- Front half of a dancing toy robot's body. It carries the limbs, gearbox and circuit board. 200,000 a year.
- Datum: mid-plane x = 0, seam with the rear half y = 0 (front is −y), floor z = 0. Sizes in mm.
- Hip levers turn about y at x = ±27, z = 62.5: bore 6.1, hub ±6.5 long. Shoulder levers at x = ±34, z = 120.5: bore 4.3, hub ±3.4. All are 4 thick, and pass out through the wall, swinging 50° and 40°.
- Gearbox ears seat at y = −16.3, screws at x = ±15.8, z = 77 and 113. Its nose, 6.4 across, passes out through the bottom of the body at x = 0, y = 0. Board seats at y = −20.8, screws at x = ±9, z = 105.6.
- Rear half: screws on both hip axes, where its bosses end at y = 6.6, and at x = ±23.7, z = 86.2 and 100.8, where they end at y = −5.
- Grey trim panels, 1.3 thick, lie flush on throat and waist. Their pegs, 2.4 across, pass through the wall at x = ±7, z = 121.5, at x = ±18.5, z = 87 and at x = ±10, z = 94.4, and are melted over inside. The last pair also holds an oval chest window, 21.85 × 7.85, centred at z = 100.4.
- Wires, 0.9 thick, run in pairs: one to each arm, in a 2.5 × 1.5 sleeve and out in front of the shoulder lever, and one from the battery.
- The helmet closes round a neck, in an opening of radius 18.25.
- Loads: 3.1 N of weight through the hips or, while the toy spins on its pedestal, through the gearbox's ears; falls from 850 mm.

Limbs, gearbox and board mount from behind, so I make this half an open shell with all its bosses and posts pointing to the rear. They then draw in one direction. It is injection moulded in ABS, which is tough in a fall and takes tapping screws.

The wall is 1.5 mm. Under the trim panels the outside sinks by 1.3 mm, and the inside steps in with it, so that the wall does not thin to 0.2 mm there. The inside step widens toward the front by 0.6° a side, because the core leaves to the rear: if it narrowed by as much, it would catch the core by about 0.1 mm at the body's sides. Its flanks run parallel to those of the sunk field outside, with 1.5 mm of wall between them.

The hip posts are 5.7 mm at the tip for the 6.1 mm bores, and widen by 0.6° a side for draft. Each has four ribs at its root for the hub to rest on. A 1.9 mm pilot in its end takes the rear half's screw, which ties the post at both ends.

The lever slots are notches in the seam, so the limbs can be laid in. Their sides lean 3°, because cavity and core shut on each other there. The neck ends in a flange of 20.3 mm radius, which the helmet cannot slip over once closed.

The model, in CadQuery:

```python
"""Torso front."""

import math
import cadquery as cq

WALL = 1.5
DRAFT, BOSS_DRAFT, PIN_DRAFT = 1, 0.7, 0.6
SHUT_DRAFT = 3  # on notches and steps, where cavity and core shut on each other
FAR = 45  # beyond every skin
GROOVE_DEPTH = 0.4
LEAD = 0.4
PILOT_D = 1.9
PILOT_DEPTH = 17
BOSS_D = 4.6
PEG_HOLE_D = 2.5
PEG_ENTRY = 2
STAKE_HEAD_D = 4.2
TORSO = [(z, -w, w, front, rear, n) for z, w, front, rear, n in (
    (40.5, 10, 10.5, 9.5, 2.2), (43, 15.5, 16, 13.5, 2.2), (47, 21.5, 20.2, 17, 2.3), (52, 30, 22.8, 19.7, 2.6), (57, 36.2, 24.6, 21.4, 2.8), (63, 38.3, 26, 22.6, 2.8), (71, 35.8, 27.2, 23.5, 2.65),
    (81, 33.4, 28.1, 24.1, 2.6), (94, 36.2, 30, 24.3, 2.7), (107, 39, 31.1, 23.7, 2.7), (116, 37, 29, 22.3, 2.65), (123, 31.2, 24.7, 20.3, 2.45), (127, 25.2, 21.2, 19.1, 2.2), (129.3, 19.6, 18.7, 18.5, 2))]
NECK_R = 18.1
NECK_FLANGE_R = 20.3
NECK_Z = 131.5
NECK_TOP = 133.9
SHOULDER = (34, 120.5)
SHOULDER_R = 7.5
HIP = (27, 62.5)
TRIM_SINK = 1.3
CROTCH_Z = 40.6
CEILING_Z = 127.8
CHIN_GUARD = [(23.3, 131, 0), (16, 120.6, 14), (8, 116.7, 14)]
WAIST_BAND = [(8.6, 106.2, 12), (13.2, 100, 10), (17, 92.6, 6), (28, 91.5, 20), (42, 97.5, 0), (42, 80, 0), (24, 78.2, 60)]
WINDOW_Z = 100.4
WINDOW_W = 22
WINDOW_H = 8
GUARD_STAKES, BAND_STAKES, WINDOW_STAKES = [(7, 121.5, -19.9)], [(18.5, 87, -20.4)], [(10, 94.4, -24.4)]  # x, z, y under the head
STRAP = [(7.8, 116, 0), (5.5, 111.5, 10), (5.5, 106.9, 0)]
CHEST_LINES = [[(8.3, 114.3), (14.2, 115.6), (19, 118)], [(7.3, 112), (14.5, 113.1), (22, 115.4)], [(7, 109.3), (14.2, 110.1), (21.2, 110.9)]]
LINE_W = 0.8
SHIELD, BUTTON, BUTTON_W, BUTTON_H, RELIEF = [(12, 75.3, 1.5), (10.3, 58.6, 2), (0, 54.4, 3)], (17.6, 59.3), 8, 6.4, 0.6
GRILLE = [(7.2, 90.8, 1.2), (8.4, 88, 1.2), (9.4, 85.2, 1.2), (10.2, 82.2, 1.6)]  # half width, height, thickness
TORSO_SCREWS, TORSO_JOINT_Y = [(23.7, 86.2), (23.7, 100.8)], -5
HIP_POST_D = 5.8
HIP_HUB = 6.5
SHOULDER_POST_D = 4
SHOULDER_HUB = 3.4
PLAY = 0.2
HIP_BOSS_D, SHOULDER_BOSS_D, SPRING_POCKET = 8.6, 5.2, (29.6, 120, 4.6, 4.8)  # the pocket's x, z, width and height
RIB = 1.2
LEVER = 4
SHOULDER_LUG_H = 4.6
CASE_WALL = 1.4
CASE_FLOOR = -14.9
CASE_Y = CASE_FLOOR - CASE_WALL
CASE_MOUNTS = [(15.8, 77), (15.8, 113)]
NOSE_D = 6.4
BOARD = 1.2
BOARD_Y = -19.6
BOARD_SCREW = (9, 105.6)
WIRE_D = 0.9
WIRE_RIB = (28, 113.2)
SUPPLY_RIB = (-23.7, 93.5)
WIRE_RIB_Y = -2.5
WIRE_SLEEVE = (2.4, 2.5, 1.5)


def slope(angle):
    return math.tan(math.radians(angle))


def pair(places):
    """Each place on the left and on the right."""
    return [(way * x, *rest) for x, *rest in places for way in (1, -1)]


def whole(half):
    """The outline of which half is the left side."""
    return [*half, *((-x, *rest) for x, *rest in reversed(half) if x)]


def running(lengths):
    """The running total of the lengths, from 0."""
    totals = [0]
    for length in lengths:
        totals.append(totals[-1] + length)
    return totals


def reached(marks, value):
    """How many of the rising marks the value has reached."""
    return sum(mark <= value for mark in marks)


def flowing(rows, count):
    """Rows at even steps, on cubic splines through the given ones."""
    steps = [math.hypot(b[0] - a[0], max(abs(v - u) for u, v in zip(a[1:5], b[1:5]))) for a, b in zip(rows, rows[1:])]
    rates = [[(v - u) / h for u, v in zip(a, b)] for a, b, h in zip(rows, rows[1:], steps)]
    slopes = [rates[0], *rates]
    for _ in range(30):
        inner = [[(3 * (h * p + g * q) - h * u - g * v) / (2 * (g + h)) for p, q, u, v in zip(rates[k], rates[k + 1], slopes[k], slopes[k + 2])] for k, (g, h) in enumerate(zip(steps, steps[1:]))]
        slopes = [[(3 * p - u) / 2 for p, u in zip(rates[0], inner[0])], *inner, [(3 * p - u) / 2 for p, u in zip(rates[-1], inner[-1])]]
    starts, out = running(steps), []
    for i in range(count):
        s = i * starts[-1] / (count - 1)
        k = min(reached(starts, s), len(steps)) - 1
        t, h = (s - starts[k]) / steps[k], steps[k]
        out.append([(1 + 2 * t) * (1 - t) ** 2 * a + t * (1 - t) ** 2 * h * p + t * t * (3 - 2 * t) * b + t * t * (t - 1) * h * q for a, b, p, q in zip(rows[k], rows[k + 1], slopes[k], slopes[k + 1])])
    return out


def inset_rows(rows, inset, ends, count):
    """The front rows of a skin that lies inset inside the given one; ends: how far its bottom and top move in."""
    fine = flowing(rows, 1500)
    low, high, heights, way, out = rows[0][0], rows[-1][0], [r[0] for r in fine], math.copysign(1, inset), []
    for row in flowing(rows, count):
        z = row[0] + ends[0] - sum(ends) * (row[0] - low) / (high - low)
        at = min(max(z, low), high)
        here = fine[max(min(reached(heights, at), len(fine)) - 1, 0)]
        near = [(r, math.sqrt(inset ** 2 - (r[0] - at) ** 2)) for r in fine if abs(r[0] - at) < abs(inset)] or [(row, 0)]
        out.append((z, *(sign * way * min(sign * way * r[k] - reach for r, reach in near) for k, sign in ((1, -1), (2, 1), (3, 1))), here[5]))
    return out


def arch(a, b, depth, fullness, lean):
    """Half a superellipse on the chord from a to b, depth along Y, leaning in from the chord for draft."""
    middle, half, bulge = (a + b) * 0.5, (a - b) * 0.5, cq.Vector(0, depth, 0)
    lean = lean * abs(depth) / half.Length
    turns = [k * math.pi / 100 for k in range(101)]
    rise = [math.sin(t) ** (2 / fullness) if 0 < k < 100 else 0 for k, t in enumerate(turns)]
    fine = [middle + half * ((1 - lean * r) * math.copysign(abs(math.cos(t)) ** (2 / fullness), math.cos(t))) + bulge * r for t, r in zip(turns, rise)]
    run = running((q - p).Length for p, q in zip(fine, fine[1:]))
    points = [a]
    for k in range(1, 12):
        s = run[-1] * k / 12
        i = reached(run, s) - 1
        points.append(fine[i] + (fine[i + 1] - fine[i]) * ((s - run[i]) / (run[i + 1] - run[i])))
    points.append(b)
    ways = [(bulge * way - half * lean).normalized() * (run[-1] / 12) for way in (1, -1)]
    return cq.Edge.makeSpline(points, tangents=ways, parameters=list(range(13)), scale=False)


def torso_skin(inset):
    """The front half of the torso as a smooth solid. If it is inset, it reaches past the seam."""
    sections, past = [], 0.2 * max(inset, 0)
    for z, x0, x1, front, fullness in inset_rows(TORSO, inset, (inset, -0.1 * inset), 26):
        a, b = cq.Vector(x1, past, z), cq.Vector(x0, past, z)
        sections.append(cq.Wire.assembleEdges([arch(a, b, -front - past, fullness, slope(2)), cq.Edge.makeLine(a, b)]))
    return cq.Solid.makeLoft(sections)


def outline(corners, y, grow=0):
    """A closed wire at y through corners (x, z, radius), grown all round."""
    points = [cq.Vector(c[0], c[1], 0) for c in corners]
    if sum(a.cross(b).z for a, b in zip(points, points[1:] + points[:1])) < 0:
        points, corners = points[::-1], corners[::-1]
    bends = []
    for before, here, after, corner in zip(points[-1:] + points, points, points[1:] + points[:1], corners):
        into, away = (here - before).normalized(), (after - here).normalized()
        turn = math.atan2(into.cross(away).z, into.dot(away))
        out = (into + away).normalized().cross(cq.Vector(0, 0, 1))
        here = here + out * (grow / math.cos(turn / 2))
        radius = max(corner[2] + grow * math.copysign(1, turn), 0.2) if corner[2:] and corner[2] else 0
        reach = radius * abs(math.tan(turn / 2))
        bends.append((here - into * reach, here - out * math.copysign(radius / math.cos(turn / 2) - radius, turn), here + away * reach))
    edges = []
    for bend, following in zip(bends, bends[1:] + bends[:1]):
        if (bend[0] - bend[2]).Length > 1e-6:
            edges.append(cq.Edge.makeThreePointArc(*bend))
        edges.append(cq.Edge.makeLine(bend[2], following[0]))
    return cq.Wire.assembleEdges(edges).moved(cq.Plane.named("XZ", (0, y, 0)).location)


def prism(corners, start, stop, draft=0, grow=0):
    """An outline drawn from start to stop along Y; it narrows by draft, or widens if that is negative."""
    first = outline(corners, start, grow)
    if not draft:
        return cq.Solid.extrudeLinear(first, [], cq.Vector(0, stop - start, 0))
    return cq.Solid.makeLoft([first, outline(corners, stop, grow - abs(stop - start) * slope(draft))], True)


def oblong(x, z, width, height, radius=0):
    return [(x + i * width / 2, z + k * height / 2, radius) for i, k in ((-1, -1), (1, -1), (1, 1), (-1, 1))]


def block(x0, x1, y0, y1, z0, z1):
    return cq.Solid.makeBox(abs(x1 - x0), abs(y1 - y0), abs(z1 - z0), cq.Vector(min(x0, x1), min(y0, y1), min(z0, z1)))


def standing(x, z, start, stop):
    """The place of a round that stands at start and points to stop along Y."""
    return cq.Plane((x, start, z), (0.6, 0, 0.8), (0, stop - start, 0)).location


def rod(x, z, d, start, stop, draft):
    """A round along Y that is d across at start, and widens by draft."""
    length = abs(stop - start)
    return cq.Solid.makeCone(d / 2, d / 2 + length * slope(draft), length).moved(standing(x, z, start, stop))


def pointed(x, z, d, tip, root, draft):
    """A post along Y that is d across behind the chamfer on its tip, and widens by draft."""
    length = abs(root - tip)
    section = [(0, 0), (d / 2 - LEAD, 0), (d / 2, LEAD), (d / 2 + (length - LEAD) * slope(draft), length), (0, length)]
    return turned(section).val().moved(standing(x, z, tip, root))


def oval(x, z, width, height, start, stop):
    """An ellipse along Y."""
    return cq.Workplane("XZ", origin=(x, start, z)).ellipse(width / 2, height / 2).extrude(start - stop).val()


def under(z):
    """What lies under a floor that has draft to the front and to the rear."""
    edge = z + 50 * slope(BOSS_DRAFT)
    return cq.Workplane("YZ", origin=(-70, 0, 0)).polyline([(-50, edge), (0, z), (50, edge), (50, -5), (-50, -5)]).close().extrude(140).val()


def over(z):
    """What lies over a ceiling that has such draft."""
    return under(z).mirror("XY", cq.Vector(0, 0, z))


def turned(corners, angle=360):
    """A section (radius, height) revolved about Z."""
    return cq.Workplane("XZ").polyline(corners).close().revolve(angle, (0, 0, 0), (0, 1, 0))


def stripe(points, width):
    """A curved line through three points, extruded along Y to the front."""
    a, b, c = points
    half = width / 2 / math.dist(a, c)
    u, v = (c[1] - a[1]) * half, (a[0] - c[0]) * half
    return (
        cq.Workplane("XZ", origin=(0, -10, 0))
        .moveTo(a[0] + u, a[1] + v)
        .threePointArc((b[0] + u, b[1] + v), (c[0] + u, c[1] + v))
        .lineTo(c[0] - u, c[1] - v)
        .threePointArc((b[0] - u, b[1] - v), (a[0] - u, a[1] - v))
        .close()
        .extrude(FAR - 10)
        .val()
    )


def beyond(shape):
    """All that lies outside a half skin, on its side of the seam."""
    return block(-90, 90, -0.7, -FAR, 0, 200).cut(shape)


def clipped(features, outside):
    """The features, less what lies outside; of each the largest part."""
    return [max(f.cut(outside).Solids(), key=lambda s: s.Volume()) for f in features]


def screw_boss(x, z, tip):
    return rod(x, z, BOSS_D, tip, -FAR, BOSS_DRAFT)


def bore(x, z, d, tip, room):
    """A boss's hole, cored from its tip down to the wall of the room."""
    walls = []
    for dx, dz in ((1, 0), (-1, 0), (0, 1), (0, -1)):
        u, v = x + dx * d / 2, z + dz * d / 2
        line = cq.Edge.makeLine(cq.Vector(u, 0, v), cq.Vector(u, -FAR, v))
        walls.append(max(-end.Y for end in line.intersect(room).Vertices()))
    return rod(x, z, d, tip + 0.01, -min(round(min(walls), 1), PILOT_DEPTH - tip), -PIN_DRAFT)


STAKED = WALL + TRIM_SINK


def neck():
    """The neck with the flange that the helmet closes round."""
    section = [(0, NECK_Z - 4), (NECK_R, NECK_Z - 4), (NECK_R, NECK_Z - 0.4), (NECK_FLANGE_R, NECK_Z + 0.7), (NECK_FLANGE_R, NECK_TOP - 0.3), (NECK_R - 2, NECK_TOP), (0, NECK_TOP)]
    return turned(section, 180).rotate((0, 0, 0), (0, 0, 1), 180).val()


def neck_room():
    return cq.Solid.makeCylinder(NECK_R - WALL, NECK_TOP - NECK_Z + 4 + 2 * WALL, cq.Vector(0, 0, NECK_Z - 4 - WALL))


def shoulder_balls(inset=0):
    balls = [cq.Workplane(cq.Plane((x, 0, z), (x, 0, -0.3 * z), (0, 1, 0))).sphere(SHOULDER_R - inset).val() for x, z in pair([SHOULDER])]
    return balls if inset else [ball.intersect(block(-90, 90, 0, -FAR, 0, 200)) for ball in balls]


def fan(pivot, radius, first, last):
    """The outline of a sector about a pivot, between two angles."""
    return [pivot, *((pivot[0] + radius * math.cos(a), pivot[1] + radius * math.sin(a)) for a in (math.radians(first + (last - first) * k / 3) for k in range(4)))]


def lever_slot(corners, depth):
    """A notch in the seam, which narrows toward its floor; it has the outline's size at the lever's face."""
    return prism(corners, LEVER, -depth, SHUT_DRAFT, 1.5 * LEVER * slope(SHUT_DRAFT))


def torso_openings():
    """Slots for the levers, with room for the lever's lug and the hand's wires at the shoulders, and the hole for the gearbox's nose."""
    half = LEVER / 2 + 2 * PLAY
    pocket = prism(oblong(*SPRING_POCKET), -(SHOULDER_LUG_H + 1.5 * PLAY), 1, -DRAFT)
    slots = [lever_slot(fan(HIP, 16, -88, 14), half), lever_slot(fan(SHOULDER, 10.6, -78, 32), half + 2 * WIRE_D), pocket]
    return [*slots, *(s.mirror("YZ") for s in slots), cq.Solid.makeCylinder(NOSE_D / 2 + PLAY, 6, cq.Vector(0, 0, TORSO[0][0] - 2))]


def hip_post(x, z):
    """The lever's post, with four ribs that its hub rests on."""
    face = HIP_HUB + PLAY / 2
    return pointed(x, z, HIP_POST_D - 0.1, face, -FAR, PIN_DRAFT).fuse(*(prism(oblong(x, z, *size), -face, -FAR, -PIN_DRAFT) for size in ((HIP_BOSS_D, 1), (1, HIP_BOSS_D))))


def wire_rib(x, z):
    """Its slot holds a pair of wires clear of the levers."""
    _, depth, width = WIRE_SLEEVE
    return prism(oblong(x, z, RIB, width + 2 * RIB), WIRE_RIB_Y, -FAR, -PIN_DRAFT).cut(block(x - 2, x + 2, 0, WIRE_RIB_Y - depth, z - width / 2, z + width / 2))


def shoulder_bosses(outside):
    """Beside the lever's hub, down to the wall of the ball or of the chest."""
    return [rod(*p, SHOULDER_BOSS_D, -(SHOULDER_HUB + PLAY / 2), -15, DRAFT).cut(outside.cut(ball)) for p, ball in zip(pair([SHOULDER]), shoulder_balls(WALL / 2))]


def stake_holes(places):
    return [rod(x, z, PEG_HOLE_D, y + 0.5, -FAR, PIN_DRAFT) for x, z, y in pair(places)]


def grille():
    return [prism(oblong(0, z, 2 * w, h, 0.5), -20, -FAR) for w, z, h in GRILLE]


def trim_fields(grow, start, draft):
    return [prism(whole(field), start, -FAR, draft, grow) for field in (CHIN_GUARD, WAIST_BAND)]


def torso_front_room():
    """The hollow of the front half: its wall steps in under the chin guard and the waist band, and the steps widen to the front, since the core leaves to the rear."""
    staked = torso_skin(STAKED)
    return torso_skin(WALL).cut(under(CROTCH_Z + WALL), over(CEILING_Z), *(f.cut(staked) for f in trim_fields(WALL - 0.2, 2, -PIN_DRAFT))).clean()


room, outside = torso_front_room(), beyond(torso_skin(WALL - 0.1))
sunk, raised = torso_skin(TRIM_SINK), torso_skin(-RELIEF)
screws = [*((x, z, TORSO_JOINT_Y) for x, z in pair(TORSO_SCREWS)), *((x, z, CASE_Y) for x, z in pair(CASE_MOUNTS)), *((x, z, BOARD_Y - BOARD) for x, z in pair([BOARD_SCREW]))]
reliefs = [prism(whole(SHIELD), -10, -FAR), *(oval(x, z, BUTTON_W, BUTTON_H, -10, -FAR) for x, z in pair([BUTTON]))]
grooves = [prism(whole(STRAP), -10, -FAR), *(stripe([(way * x, z) for x, z in line], LINE_W) for line in CHEST_LINES for way in (1, -1))]
pads = [rod(x, z, STAKE_HEAD_D + 0.6, y, -FAR, DRAFT) for x, z, y in pair(GUARD_STAKES + BAND_STAKES)]
hips = [hip_post(*p) for p in pair([HIP])]

torso = torso_skin(0).cut(under(CROTCH_Z)).clean()
torso = torso.cut(*(f.cut(sunk) for f in trim_fields(-0.2, 1, -PIN_DRAFT))).clean()
torso = torso.cut(*clipped(grooves, torso_skin(GROOVE_DEPTH))).clean()
torso = torso.fuse(*(r.intersect(raised) for r in reliefs)).clean()
torso = torso.fuse(neck(), *shoulder_balls()).clean()
torso = torso.cut(room, neck_room(), *shoulder_balls(WALL)).clean()
torso = torso.cut(*torso_openings(), *grille(), oval(0, WINDOW_Z, WINDOW_W, WINDOW_H, -20, -FAR)).clean()
torso = torso.fuse(*clipped([*(screw_boss(*s) for s in screws), *pads, *hips, *(wire_rib(*p) for p in [*pair([WIRE_RIB]), SUPPLY_RIB])], outside)).clean()
torso = torso.fuse(*shoulder_bosses(outside), *(pointed(*p, SHOULDER_POST_D - 0.1, SHOULDER_HUB + PEG_ENTRY, -SHOULDER_HUB - 0.5, PIN_DRAFT) for p in pair([SHOULDER]))).clean()
torso = torso.cut(*(bore(x, z, PILOT_D, y, room) for x, z, y in screws), *(rod(*p, PILOT_D, HIP_HUB + PLAY, HIP_HUB - PILOT_DEPTH, -PIN_DRAFT) for p in pair([HIP]))).clean()
torso = torso.cut(*stake_holes(GUARD_STAKES + BAND_STAKES + WINDOW_STAKES)).clean()

result = cq.Workplane(obj=torso)
```
